The battery of a warehouse robot is changed from below. This part carries it in use and comes down with it.

- Battery: 16 kg, 270 mm along x and 190 mm along y, with edges rounded at 5 mm.
- Datum: the middle of the battery's underside.
- Frame: four M4 threads at (±155, ±70), in faces level with the battery's underside. They are screwed from below.
- Frame ribs stand above these faces, 150 mm from the centre at the sides and 103 mm toward the front.
- The floor is 28 mm below the datum; at least 20 mm must stay free, screw heads included.
- A soft pad above the battery presses it down.
- The battery may not shift when the robot stops at 2.4 m/s².
- 400 a year, dry indoor air.

Only 8 mm are free under the battery, so the part must be thin and flat below. I take 3 mm galvanised steel, laser cut and bent. It leaves 25 mm to the floor, and countersunk holes keep the screw heads flush.

Two cross strips, 330 mm long and 36 mm wide, end in the four screwed ears. The battery bears up to about 25 mm from the screws. Each ear thus sees 157 / 4 × 25 = 980 N mm, or 980 / (27 × 3² / 6) = 24 MPa beside its countersink, from the weight alone.

Lips on all four sides rise 21 mm beside the battery and hold it with 1 mm of play. In a stop they take 16 × 2.4 = 38 N. The end lips are 88 mm long and fit between the ears, with an 8 mm gap on each side, so that they can be bent up without tearing the ears. The outer faces of the lips, at 139 and 99 mm from the centre, clear the frame's ribs.

The model, in build123d:

```python
"""Battery tray. Screwed under the frame, it presses the battery up against the soft pad above; the battery comes out downward on it.
The origin is the middle of the tray's underside, 3 mm below the battery's underside; z points up."""

import functools
from build123d import *

BELLY_T = 3
BATTERY = (270, 190, 175)
BATTERY_Y = 298
BATTERY_SCREW_X, BATTERY_SCREW_GAP = 155, 140
TRAY_EAR, TRAY_LIPS, TRAY_LIP_H = 36, (44, 110), 24  # of the battery's tray: width of an ear, half lengths and height of the lips
CLEAR = {3: 3.4, 4: 4.5, 5: 5.5, 6: 6.6, 8: 9, 12: 12.5}  # ISO 273 medium, but closer for M12
HANGING = (Align.CENTER, Align.CENTER, Align.MAX)
FLIP = Rot(0, 180, 0)
TRAY_SCREWS = [(side * BATTERY_SCREW_X, BATTERY_Y + way * BATTERY_SCREW_GAP / 2) for side in (1, -1) for way in (1, -1)]


def strip(points, thickness, radius=None):
    """Section of bent sheet whose mid-line runs through the points; the inner radius is one thickness unless given."""
    with BuildSketch() as bent:
        with BuildLine():
            FilletPolyline(*points, radius=(radius or thickness) + thickness / 2)
        trace(line_width=thickness)
    return bent.sketch


@functools.cache
def countersunk(d, depth):
    """A clearance hole for an ISO 10642 screw that points to -z."""
    with BuildPart() as hole:
        Cylinder(CLEAR[d] / 2, depth, align=HANGING)
        Cone(d / 4, 1.12 * d, 0.87 * d, align=HANGING)
    return hole.part


(long, wide, _), t = BATTERY, BELLY_T
with BuildPart() as tray:
    with BuildSketch():
        with GridLocations(0, BATTERY_SCREW_GAP, 1, 2):
            RectangleRounded(2 * BATTERY_SCREW_X + 20, TRAY_EAR, 6)
    extrude(amount=t)
    for plane, lip, half in ((Plane.XZ, (long + t) / 2 + 1, TRAY_LIPS[0]), (Plane.YZ, (wide + t) / 2 + 1, TRAY_LIPS[1])):
        extrude(plane * strip([(-lip, TRAY_LIP_H), (-lip, t / 2), (lip, t / 2), (lip, TRAY_LIP_H)], t), amount=half, both=True)
    with Locations(*[Pos(x, y - BATTERY_Y) * FLIP for x, y in TRAY_SCREWS]):
        add(countersunk(4, t + 1), mode=Mode.SUBTRACT)

result = tray.part
```
